Closes the rod end of an air cylinder that forms part of a robot's forearm, and anchors two small wrist cylinders. Datum: the steel flange that it stands on, x = 0, on the forearm's axis.

- Flange: pilot 15.97 mm across, 2 mm high; four M3 threads at y, z = ±11.8 mm.
- An 8 mm rod slides through, sealed by an 8 x 1.5 mm O-ring. The rod's bronze bush, 12 mm across and flush with the pilot's end, holds the ring in.
- Barrel: bore 20 mm, outside 22 mm, starts at x = 12. Long M3 screws from its far end clamp everything to the flange.
- Air at 0.6 MPa enters by an M5 fitting on the -y side.
- Two ball studs, M3, whose balls stand 7.5 mm off their seats: centres at x = 6, y = 31, z = 0 and x = 6, y = -11, z = -30. Each takes 121 N along x.
- Two a year.

One piece has to centre, seal and anchor, so it is milled from solid 7075 in two set-ups, from either end. The holes in its sides are drilled afterwards.

The recess for the pilot is 2.3 mm deep. The pilot is 2 mm high, so the block bears on the flange alone and stands square. Behind it lies the rod seal's gland, 10.7 mm across. On the other side a 19.9 mm spigot with an O-ring groove enters the barrel.

The body is a 41 mm disc, which leaves 2 mm outside the 3.4 mm screw holes. A flat on the -y side seats the air fitting, and a 2.5 mm hole leads to the space round the rod.

Two arms grow from the disc to the ball studs. The longer is 8 x 12 mm. Its ball pulls about 10 mm outside the disc: 1.2 N m on 192 mm³ gives 6 MPa in bending, and the ball's sideways offset adds about 8 MPa in torsion.

The part in CadQuery (millimetres):

```python
"""Forearm head block. Here x counts from the elbow's axis: the flange, x = 0 in the brief, lies at x = 122."""

import cadquery as cq

CLEAR = {1.6: 1.8, 2: 2.2, 3: 3.4, 4: 4.5, 5: 5.5, 8: 9}  # clearance holes
PORT = 5
HEAD_START = 122
HEAD_END = 134
FORE_HEAD = 20.5
FORE_TIES = [(a * 11.8, b * 11.8) for a in (-1, 1) for b in (-1, 1)]  # tie screws on a square
TWIST_ROD = 8
PILOT = 16
PILOT_RELIEF = 0.3  # over the pilot's end, so that the block bears on the flange alone
SEAL_GROOVE = 2
BARREL_SPIGOT = 6
RESTING_SEAL, SLIDING_SEAL = 1.2, 1.35  # glands that squeeze the cord by a fifth, and by a tenth
FORE_BORE = 20
BALL_HIGH = 7.5
TILT_BALL, FLEX_BALL, BALLS_BACK = (31, 0), (-11, -30), 128


def across(x):
    """A workplane across the X axis, with y and z as its coordinates."""
    return cq.Workplane("YZ", origin=(x, 0, 0))


def oblong(u0, u1, v0, v1, radius):
    return (
        across(HEAD_START)
        .center((u0 + u1) / 2, (v0 + v1) / 2)
        .rect(u1 - u0, v1 - v0)
        .extrude(HEAD_END - HEAD_START)
        .edges("|X")
        .fillet(radius)
    )


def hole(x, z, diameter, mouth, floor):
    """A hole along Y from a mouth to a floor."""
    return cq.Workplane("XZ", origin=(x, mouth, z)).circle(diameter / 2).extrude(mouth - floor)


PILOT_END = HEAD_START + 2


def seal_groove(bore, level, gland):
    """An O-ring's groove in what fits a barrel."""
    return (
        across(level - SEAL_GROOVE / 2)
        .circle((bore + 1) / 2)
        .circle(bore / 2 - gland)
        .extrude(SEAL_GROOVE)
    )


HEAD_PORT = 129
FORE_PORT = 1 - FORE_HEAD
ROD_SEAL_END = PILOT_END + SEAL_GROOVE
SPIGOT_END = HEAD_END + BARREL_SPIGOT


def head_block(body, bore, ties, flat):
    """The rod end of a structural cylinder: pilot, rod seal, spigot, and the port on one side."""
    spigot = across(HEAD_END).circle((bore - 0.1) / 2).extrude(BARREL_SPIGOT)
    rod_bore = (
        cq.Workplane("XY")
        .polyline(
            [
                (HEAD_START, 0),
                (HEAD_START, PILOT / 2),
                (PILOT_END + PILOT_RELIEF, PILOT / 2),
                (PILOT_END + PILOT_RELIEF, TWIST_ROD / 2 + SLIDING_SEAL),
                (ROD_SEAL_END, TWIST_ROD / 2 + SLIDING_SEAL),
                (ROD_SEAL_END, (TWIST_ROD + 0.3) / 2),
                (ROD_SEAL_END + 1, (TWIST_ROD + 0.3) / 2),
                (ROD_SEAL_END + 1, (TWIST_ROD + 4) / 2),
                (SPIGOT_END, (TWIST_ROD + 4) / 2),
                (SPIGOT_END, 0),
            ]
        )
        .close()
        .revolve(360, (0, 0, 0), (1, 0, 0))
    )
    tie_holes = across(HEAD_START).pushPoints(ties).circle(CLEAR[3] / 2).extrude(HEAD_END - HEAD_START)
    return (
        body.union(spigot)
        .cut(seal_groove(bore, HEAD_END + BARREL_SPIGOT / 2, RESTING_SEAL))
        .cut(rod_bore)
        .cut(tie_holes)
        .cut(hole(HEAD_PORT, 0, PORT, flat, flat - (6 if flat > 0 else -6)))
        .cut(hole(HEAD_PORT, 0, 2.5, flat, 0))
    )


TILT_SEAT, FLEX_SEAT = TILT_BALL[0] - BALL_HIGH, FLEX_BALL[0] + BALL_HIGH

part = (
    across(HEAD_START)
    .circle(FORE_HEAD)
    .extrude(HEAD_END - HEAD_START)
    .union(oblong(0, TILT_SEAT, -5, 5, 1))
    .union(oblong(FLEX_SEAT, FLEX_SEAT + 8, FLEX_BALL[1] - 5, 0, 1))
)
port_flat = (
    across(HEAD_START)
    .center(FORE_PORT - 5, 0)
    .rect(10, 2 * FORE_HEAD)
    .extrude(HEAD_END - HEAD_START)
)
part = head_block(part.cut(port_flat), FORE_BORE, FORE_TIES, FORE_PORT)
part = part.cut(hole(BALLS_BACK, TILT_BALL[1], 3, TILT_SEAT, TILT_SEAT - 7))
part = part.cut(hole(BALLS_BACK, FLEX_BALL[1], 3, FLEX_SEAT, FLEX_SEAT + 8))

result = part
```
